Two leads enter a robot's wrist through a fixed steel stub while the wrist turns 120° each way. Something that turns with the wrist must keep them off the steel and hold their grommet.

Heights are from the floor of the seat in the wrist, along the joint's axis.
- Seat: 29.5 mm H7, 5 mm deep, in an aluminium casting.
- Stub: begins at height 6 mm and runs outward to 30, with a bore of 26 mm up to height 20 and 35 mm beyond. It must not be touched.
- Grommet: fits a 13 mm hole in a wall 2 mm thick. Its lip is 17 mm across and it reaches 2.5 mm behind the wall.
- The leads may pull with 20 N.
- There is no room for screws.
- The wrist runs from 0 °C to well above 45 °C when it works hard, and the hold must last through these changes.
- Quantity: 300 a year.

Without screws, the piece has to hold by a press fit on a seat only 5 mm long, hot and cold. A plastic sleeve would creep and loosen there. One turned from 6061 bar expands as the casting does and keeps its grip.

The seat is 29.54 mm across, nominally 0.04 mm over its bore, and its chamfers leave 4.2 mm of its length to bear. That presses with about 20 MPa on 389 mm², and at a friction of 0.15 it holds more than 1 kN against the leads' 20 N. At the loosest that s6 in H7 allows, 0.014 mm, it is about 7 MPa and 400 N; if half of that is lost as the surfaces flatten, 200 N remain.

Above the seat the tube narrows to 25 mm, which leaves 0.5 mm all round inside the stub. It is 18 mm long, so it reaches 12 mm past the stub's inner edge and the leads cannot rub there. The bore is 22 mm, wide enough for the grommet's 17 mm lip. The outer end closes to a wall 2 mm thick with the 13 mm hole. The seat's collar ends 1 mm below the stub.

The model, in build123d:

```python
"""J5 sleeve. An aluminium tube, pressed into the wrist, with which it turns and expands: it keeps the J6 leads off the steel stub, and its grommet takes their twist."""

import math
from collections import namedtuple
from build123d import *

PITCH = {2.5: 0.45, 3: 0.5, 4: 0.7, 5: 0.8, 10: 1.5, 12: 1}
J5_SLEEVE = (29.5, 5, 25, 22, 18)  # seat, its length, outside, bore, length
J5_SLEEVE_PRESS = 0.04  # s6 in an H7 seat
Grommet = namedtuple("Grommet", "holes apart neck tight lips high wall collar collar_long")
J5_GROMMET = Grommet((3.4, 3), 4, 13, 0.6, 17, 2.5, 2, 9.5, 6)  # a hole for each lead, 0.5 to 0.6 under its size; the neck is so much too tight for its seat


def chain(circles, inset=0.0):
    """A closed outline that runs counter-clockwise round circles (x, y, r) and along their tangents; a negative r is a hollow."""
    ring = [(Vector(x, y), r - inset) for x, y, r in circles]
    normals = []
    for (a, ra), (b, rb) in zip(ring, ring[1:] + ring[:1]):
        normals.append(math.atan2((b - a).Y, (b - a).X) - math.acos(max(-1, min(1, (ra - rb) / (b - a).length))))
    on = lambda k, turn: ring[k][0] + Vector(math.cos(turn), math.sin(turn)) * ring[k][1]
    edges = []
    for k, (_, r) in enumerate(ring):
        a, b = normals[k - 1], normals[k]
        sweep = (b - a) % math.tau if r > 0 else -((a - b) % math.tau)
        edges.append(Edge.make_three_point_arc(on(k, a), on(k, a + sweep / 2), on(k, b)))
        edges.append(Edge.make_line(on(k, b), on((k + 1) % len(ring), b)))
    return Wire(edges)


def stack(circles, levels, plane=Plane.XY):
    """A body with straight flanks through one outline at levels (height on the plane, inset)."""
    if len(levels) == 2 and levels[0][1] == levels[1][1]:
        return Solid.extrude(Face(plane.offset(levels[0][0]) * chain(circles, levels[0][1])), plane.z_dir * (levels[1][0] - levels[0][0]))
    return Solid.make_loft([plane.offset(height) * chain(circles, inset) for height, inset in levels], ruled=True)


def prism(circles, a, b, plane=Plane.XY, inset=0.0):
    return stack(circles, [(a, inset), (b, inset)], plane)


def lathe(points, plane=Plane.XY):
    """A body of revolution about the plane's normal, from (radius, height) points."""
    return plane * Solid.revolve(Face(Wire.make_polygon([(r, 0, z) for r, z in points])), 360, Axis.Z)


def rod(d, a, b, plane=Plane.XY, at=(0, 0)):
    return plane * (Pos(*at, min(a, b)) * Solid.make_cylinder(d / 2, abs(b - a)))


def block(x0, x1, y0, y1, z0, z1):
    return Pos(min(x0, x1), min(y0, y1), min(z0, z1)) * Solid.make_box(abs(x1 - x0), abs(y1 - y0), abs(z1 - z0))


CENTRE = [(0, 0)]


def places(plane, points=CENTRE, spin=0):
    return [plane.location * Pos(x, y) * Rot(0, 0, spin) for x, y in points]


POINT = math.tan(math.radians(20))  # a carbide drill's point


def drilled_depth(cut):
    """How deep the full diameter of the drill goes."""
    return cut.depth + {"blind tap": 3 * PITCH.get(cut.size, 1), "blind ream": 1}.get(cut.kind, 0)


def drill_size(cut):
    return round(cut.size - PITCH[cut.size], 2) if "tap" in cut.kind else round(cut.size - 0.2, 1) if "ream" in cut.kind else cut.size


def removed(cut):
    """The metal that one feature takes away."""
    top = cut.above + 0.2
    if cut.kind == "face":
        x0, y0, x1, y1 = cut.size
        return [cut.plane * block(x0, x1, y0, y1, 0, top)]
    if cut.kind == "land":
        (x0, y0, x1, y1), boss = cut.size
        return [cut.plane * block(x0, x1, y0, y1, -cut.depth, top).cut(*[rod(boss, -cut.depth - 1, 1, at=at) for at in cut.at])]
    if cut.kind == "mark":
        half = cut.depth + top
        return [stack([(*at, half) for at in cut.at], [(0.04 - cut.depth, half - 0.04), (top, 0)], cut.plane)]
    if cut.kind == "pocket":
        return [prism([(x + u, y + v, r) for u, v, r in cut.size], -cut.depth, top, cut.plane) for x, y in cut.at]
    r, low = cut.size / 2, -cut.depth
    if cut.kind == "sink":
        return [place * lathe([(0, low), ((r + cut.lead) * (1 + top / cut.depth), top), (0, top)]) for place in places(cut.plane, cut.at)]
    mouth = [(r, -cut.lead / math.tan(math.radians(cut.angle / 2))), (r + cut.lead, 0), (r + cut.lead, top)] if cut.lead else [(r, top)]
    if "blind" in cut.kind:
        core, end = drill_size(cut) / 2, -drilled_depth(cut)
        floor = [(0, end - core * POINT), (core, end), *([(core, low), (r, low)] if core < r else [])]
    else:
        floor = [(0, low), (r, low)]
    tool = lathe([*floor, *mouth, (0, top)])
    return [place * tool for place in places(cut.plane, cut.at)]


def machine(*setups):
    """Cuts the features of each set-up into the piece that is being built."""
    for cuts in setups:
        for cut in cuts:
            add(removed(cut), mode=Mode.SUBTRACT)


Turned = namedtuple("Turned", "outside inside grooves inner_grooves edge", defaults=((), (), (), 0.4))


def contour(steps, edge, way):
    """(radius, z) points along steps, with every proud corner chamfered; way is 1 outside and -1 inside."""
    points = []
    for k, (d, a, b) in enumerate(steps):
        for z, other, inward in ((a, steps[k - 1] if k else None, 1), (b, steps[k + 1] if k + 1 < len(steps) else None, -1)):
            rise = way * (d - other[0]) / 2 if other and other[0] else 2 * edge
            size = min(edge, rise / 2) if rise > 0 and d else 0
            points += [(d / 2 - way * size, z), (d / 2, z + inward * size)][::inward] if size else [(d / 2, z)]
    return points


def turn(shape):
    """Revolves a turned piece's section and sinks its grooves."""
    first, last = shape.outside[0][1], shape.outside[-1][2]
    inside = contour(shape.inside, shape.edge, -1) if shape.inside else [(0, first), (0, last)]
    add(lathe(contour(shape.outside, shape.edge, 1) + inside[::-1]))
    for d, a, b in shape.grooves:
        add(ring(d, d + 6, a, b), mode=Mode.SUBTRACT)
    for d, a, b in shape.inner_grooves:
        add(rod(d, a, b), mode=Mode.SUBTRACT)


def ring(inside, outside, a, b):
    return lathe([(inside / 2, a), (outside / 2, a), (outside / 2, b), (inside / 2, b)])


J5_SLEEVE_SHAPE = Turned([(J5_SLEEVE[0] + J5_SLEEVE_PRESS, 0, J5_SLEEVE[1]), (J5_SLEEVE[2], J5_SLEEVE[1], J5_SLEEVE[4])],
                         [(J5_SLEEVE[3], 0, J5_SLEEVE[4] - J5_GROMMET.wall), (J5_GROMMET.neck, J5_SLEEVE[4] - J5_GROMMET.wall, J5_SLEEVE[4])])


def turned(shape, *setups):
    with BuildPart() as p:
        turn(shape)
        machine(*setups)
    return p.part


result = turned(J5_SLEEVE_SHAPE)
```
